We need the lower end piece of a suspension strut. It joins a coil spring to a swinging arm.

At the bottom a 12 mm pin passes through in a plastic bush, 16 mm outside and 30 mm long, which is pressed into your part. The spring stands 23 mm above the pin's axis. It is 35 mm outside, of 6 mm wire, and pushes with 390 to 1,760 N. Inside it, on the same face, lie a 20 mm rubber stop and a 10 mm guide rod, whose M8 end, 13 mm long, screws into you. When the strut bottoms the total is 4.3 kN.

The arm's two plates are 30.5 mm apart, and have windows for the spring from 16 mm above the pin. The strut works under water at times and is never greased. Plan for 480 a year.

All the features but one lie on the strut's axis, so this is a turned part with a single cross hole.

The body is 24 mm across, which clears the arm's plates. The 16 mm bore for the bush leaves 4 mm of wall below the pin. At the top it widens to a seat of 35 mm, as wide as the spring and 3 mm thick. The wire's centre stands 2.5 mm outside the body, so 1,760 N bends the seat with about 39 MPa. The rubber stop presses straight on the body.

The M8 thread is 17 mm deep and runs into the cross bore. The rod's 13 mm end stops 2 mm short of the bush.

The bush is backed only where it lies in the round body, and the thread opens into the bore on the loaded side. Over the pin's 12 mm width that leaves 275 - 50 = 225 mm², so at 4.3 kN the pin presses the bush with 4,300 / 225 = 19 MPa. An acetal bush bears that: it yields at about 60 MPa. Stainless 304 needs no coating that the reamed bore would have to be masked from, and it stands the wading.

The part in build123d (millimetres):

```python
"""Spring eye."""

from math import radians, tan
from build123d import *

G_HALF, G_INLET, NH_OUTLET, RISER_THREAD = 20.96, 75.18, 77.9, 85  # G1/2, G2 1/2, 2.5 inch NH, M85x2
PITCH = {3: 0.5, 4: 0.7, 5: 0.8, 6: 1, 8: 1.25, 10: 1.5, 12: 1.75, G_HALF: 1.814, G_INLET: 2.309, NH_OUTLET: 3.387, RISER_THREAD: 2}
BUSH_D = 16
EYE_D = 24
SPRING_D = 35
SPRING_SEAT = 23
ADD, CUT = Mode.ADD, Mode.SUBTRACT
MIDDLE = ((0, 0),)


def pad(sketch, z0, z1, on=Plane.XY, mode=ADD):
    extrude(on.offset(z0) * sketch, z1 - z0, dir=on.z_dir, mode=mode)


def rod(d, z0, z1, spots=MIDDLE, on=Plane.XY, mode=ADD):
    with BuildSketch() as circles:
        with Locations(*spots):
            Circle(d / 2)
    pad(circles.sketch, z0, z1, on, mode)


def holes(d, z0, z1, spots=MIDDLE, on=Plane.XY):
    rod(d, z0, z1, spots, on, CUT)


def rounded(corners):
    """A sketch through corners (x, y) or (x, y, radius)."""
    with BuildSketch() as outline:
        Polygon(*[c[:2] for c in corners], align=None)
        for x, y, r in (c for c in corners if len(c) == 3):
            fillet(outline.vertices().sort_by_distance((x, y, 0))[0], r)
    return outline.sketch


def spun(corners, on=Plane.XY, mode=ADD):
    """Revolves a half section given as (diameter, z) or (diameter, z, chamfer)."""
    at = [Vector(c[0] / 2, c[1]) for c in corners]
    points = []
    for k, c in enumerate(corners):
        near = (at[k - 1], at[(k + 1) % len(at)])
        points += [at[k] + (n - at[k]).normalized() * c[2] for n in near] if len(c) == 3 else [at[k]]
    section = Plane(on.origin, x_dir=on.x_dir, z_dir=-on.y_dir) * rounded([(p.X, p.Y) for p in points])
    revolve(section, Axis(on.origin, on.z_dir), mode=mode)


def drill_point(d):
    return d / 2 / tan(radians(59))


def tap_drill(d):
    return round(d - PITCH[d] + 0.01, 1)


def tapped(d, z, depth, spots=MIDDLE, on=Plane.XY):
    """Blind threads from the face at z, downward if depth is negative, drilled three pitches deeper."""
    way, core = (1 if depth > 0 else -1), tap_drill(d)
    floor = z + depth + way * 3 * PITCH[d]
    for spot in spots:
        axis = Plane(on.from_local_coords(spot), on.x_dir, on.z_dir)
        spun([(0, z), (d, z), (d, z + depth), (core, z + depth), (core, floor), (0, floor + way * drill_point(core))], axis, CUT)


ROD_TAP = 17


def strut_end(seat):
    return [(EYE_D, -EYE_D / 2, 1), (EYE_D, seat - 3), (SPRING_D, seat - 3, 0.5), (SPRING_D, seat)]


def spring_eye_blank():
    with BuildPart() as blank:
        spun([(0, -EYE_D / 2), *strut_end(SPRING_SEAT), (0, SPRING_SEAT)])
        tapped(8, SPRING_SEAT, -ROD_TAP)
    return blank.part


with BuildPart() as eye:
    add(spring_eye_blank())
    holes(BUSH_D, -EYE_D, EYE_D, on=Plane.YZ)

result = eye.part
```
